- Job: edge a van's floor frame behind each rear wheel, carry the wall's foot, and take the screws of a plastic cover.
- Two cross bearers, 40 mm square with level tops, end against its inner face. Their centres are 311 mm apart.
- Datum: the front bearer's centre. At this height the wheel arch begins 109 mm ahead of it. The cover's two 4.8 mm tapping screws enter from outside at 65 and 235 mm behind it, at mid-height.
- The cover's inner face lies 40 mm outside the bearers' ends. It turns the rear corner with an inside radius of 10 mm, flush with the rear bearer's back.
- Load: a person's foot, 1 kN, anywhere between the bearers.
- Spray from the tyre. 6,000 needed each year.

Top, outer face and bearer ends leave a 40 mm square, so the sill is square tube of that size, welded to the bearers. A foot at mid-span bends it by 1 kN x 311 mm / 4. With a 2 mm wall that is 22 MPa, so mild steel S235 is ample.

It is 341 mm long. The front end is flush with the front bearer, 89 mm clear of the arch. The rear end stops 10 mm short of the rear bearer's back, because a square corner would foul the cover's bend.

The two 4 mm pilot holes go through the outer wall only. Tapping screws hold a light cover well enough in 2 mm of steel and need no nuts inside the tube.

Both ends are open, and the front one faces the tyre's spray. Bare mild steel would rust there, so the welded frame must be dipped in paint, which coats the tube inside as well as out. The open ends let the paint and later the water run out.

The model, in CadQuery:

```python
"""Rear sill, as it lies on the left side. y runs rearward from the van's front axle, so the front bearer's centre is at y = 2755; x and z start from the tube's middle."""

import cadquery as cq

BOX_REAR = 3090
TAIL_T = 4
BEARER = 40
BEARER_T = 2
BEARER_Y = (2755, BOX_REAR - TAIL_T - BEARER / 2)
QUARTER_SCREW_Y = (2820, 2990)
PILOT_HOLE = 4


def bar(width, radius, start, end):
    """A square bar along y with rounded long edges."""
    return (
        cq.Workplane("XZ", origin=(0, end, 0))  # the normal points forward
        .rect(width, width)
        .extrude(end - start)
        .edges("|Y")
        .fillet(radius)
    )


span = (BEARER_Y[0] - BEARER / 2, BEARER_Y[1] + BEARER / 4)
screws = QUARTER_SCREW_Y

tube = bar(BEARER, 2 * BEARER_T, *span).cut(bar(BEARER - 2 * BEARER_T, BEARER_T, *span))
pilot_holes = (
    cq.Workplane("YZ")
    .pushPoints([(y, 0) for y in screws])
    .circle(PILOT_HOLE / 2)
    .extrude(BEARER)
)

result = tube.cut(pilot_holes)
```
